Dust and splashed drinks must stay out of a robot joint where its plastic cover meets its metal body. The body's rim is a round barrel, 116 mm outside and about 110 mm inside, cut by a plane tilted 22° to the barrel's square section. The closed cover leaves a gap of 2 mm above the rim, and its outer lip comes as near as 58.8 mm to the barrel's axis. Only four M3 screws in 2 mm plastic pull the cover down, so the seal must be soft. It has to stay with the cover when that is lifted off for service. 9,000 are used a year.

Four small screws in thin plastic cannot squeeze solid rubber evenly, so this is closed-cell foam. A 3 mm sheet pressed to 2 mm gives up a third of its thickness, which takes up unevenness in the moulded cover.

A tilted cut through a round barrel is an ellipse. The outer edge is 126.6 × 117.4 mm and the inner one 119.1 × 110.4 mm. Seen along the barrel these are circles of 58.7 and 55.2 mm radius: the outside lies just within the lip, and at least 2.5 mm of the width lies on the rim.

The ring is flat, with no holes, so a simple die cuts it from sheet. It is bonded to the cover and lifts off with it.

The part in FreeCAD (millimetres):

```python
"""Large gasket."""

import math

import FreeCAD as App
import Part
from FreeCAD import Vector


class Large:
    gasket = (58.7, 55.2)  # radii of its edges: it lies just inside the lid's skirt, with 2.5 or more of its width on the seat


LID_TILT = 22
GASKET_T = 3


def gasket_edges(j):
    """Half axes of the gasket's outer and inner edge."""
    return [(r / math.cos(math.radians(LID_TILT)), r) for r in j.gasket]


def elliptic_disc(half_axes):
    edge = Part.Ellipse(Vector(0, 0, 0), *half_axes).toShape()
    return Part.Face(Part.Wire(edge)).extrude(Vector(0, 0, GASKET_T))


j = Large

outer, inner = gasket_edges(j)
gasket = elliptic_disc(outer).cut(elliptic_disc(inner))

result = gasket
Part.show(result)
```
